- Two bolts join a cutter's head to its cylinder and are the only things that locate it.
- Stack from under the head: spring washer 4.8 mm, bore 19.5; side plate 19; aluminium tongue 47; hook tail 28; flat washer 3, bore 17; M16 nut, 14.8.
- Plate, tongue and tail have holes reamed to 18.00 mm, drilled in separate pieces.
- Thrust of 163 kN pulls the tongue against plate and tail: about 41 kN at each joint face of each bolt.
- Nut torque 160 N m. Sea water, with sealing paste in the holes.
- 40 a year.

A plain bolt in clearance holes would let the head shift at every cut, so the shank is the locating pin. Ground to 17.92 mm, it slips through three holes made apart with 0.08 mm to spare. Shear is 163,000 / (4 x 252) = 162 MPa.

The shank must cross both joint faces but stop before the flat washer, whose 17 mm bore would catch it. At 95.8 mm it ends 3 mm inside the tail. A neck of 13.4 mm, 4 mm long, gives the thread a run-out, and M16 continues to 122 mm, about 5 mm past the nut.

Sharp corners under the head and at both ends of the neck crack a hard bolt under the nut's pull, and a wheel cannot grind into one under the head. That corner therefore has a 0.6 mm radius, for which the spring washer's bore, when centred, leaves 0.79 mm all round, and the neck's corners have 1 mm.

The hexagon is 27 mm across flats, wide enough to bear on the spring washer.

Stainless 420, hardened to 35 HRC, pits in sea water wherever the paste leaves a gap, and nobody sees it inside the holes. The bolt is therefore of 17-4 PH stainless, which resists pitting better, with the zinc anode on the cylinder to protect it. The anode works only through bare metal, so the cylinder's designer is asked to have the tongue's two holes reamed to 18.00 mm after anodising. The bolt is turned and threaded, the head milled, then it is aged at 620 °C (H1150) to about 30 HRC and the shank ground. Its yield of 725 MPa gives about 0.58 x 725 = 420 MPa in shear, against 162.

CAD program (CadQuery, mm):

```python
"""Head bolt. Fit bolt, whose shank ends just inside the far face of the hook's tail, called the jaw below.

Zero is under the head, and the shank points to -Z. Of 17-4 PH stainless, aged to H1150 before the shank is ground.
"""

from math import radians, sqrt, tan
import cadquery as cq

CHAMFER = 1
PATTERN_PLAY = 0.08  # on pins that share one pattern of reamed holes, so that pieces made apart go together
TONGUE_W = 47
PLATE_T = 19
BOLT_AF, BOLT_HEAD_H = 27, 11.5
WASHER_T = 4.8
BOLT_D, BOLT_PITCH, BOLT_L, BOLT_NECK_D = 16, 2, 122, 13.4
SHANK_D, SHANK_IN_JAW = 18, 25
SHANK_L = WASHER_T + PLATE_T + TONGUE_W + SHANK_IN_JAW
BOLT_NECK_L = 2 * BOLT_PITCH
HEAD_ROOT_R, NECK_R = 0.6, 1  # inside corners under the head, within the spring washer's bore, and at both ends of the neck


def hexagon(across_flats, height):
    """A hexagon standing on z = 0, its corners turned off at 30 degrees."""
    flat, corner = across_flats / 2, across_flats / sqrt(3)
    drop = (corner - flat) * tan(radians(30))
    turned = (
        cq.Workplane("XZ")
        .polyline([(0, 0), (flat, 0), (2 * corner - flat, 2 * drop), (2 * corner - flat, height - 2 * drop), (flat, height), (0, height)])
        .close()
        .revolve(360, (0, 0, 0), (0, 1, 0))
    )
    return cq.Workplane("XY").polygon(6, 2 * corner).extrude(height).intersect(turned)


head = hexagon(BOLT_AF, BOLT_HEAD_H)
shank, neck, thread = (SHANK_D - PATTERN_PLAY) / 2, BOLT_NECK_D / 2, BOLT_D / 2
bolt = (
    cq.Workplane("XZ")
    .polyline([(0, 0), (0, -BOLT_L), (thread - CHAMFER, -BOLT_L), (thread, CHAMFER - BOLT_L), (thread, -SHANK_L - BOLT_NECK_L),
               (neck, -SHANK_L - BOLT_NECK_L), (neck, -SHANK_L), (thread, -SHANK_L), (shank, CHAMFER - SHANK_L), (shank, 0)])
    .close()
    .revolve(360, (0, 0, 0), (0, 1, 0))
    .edges(cq.selectors.RadiusNthSelector(0))
    .fillet(NECK_R)
    .union(head)
    .faces("%CYLINDER")
    .edges(">Z")
    .fillet(HEAD_ROOT_R)
)

result = bolt
```
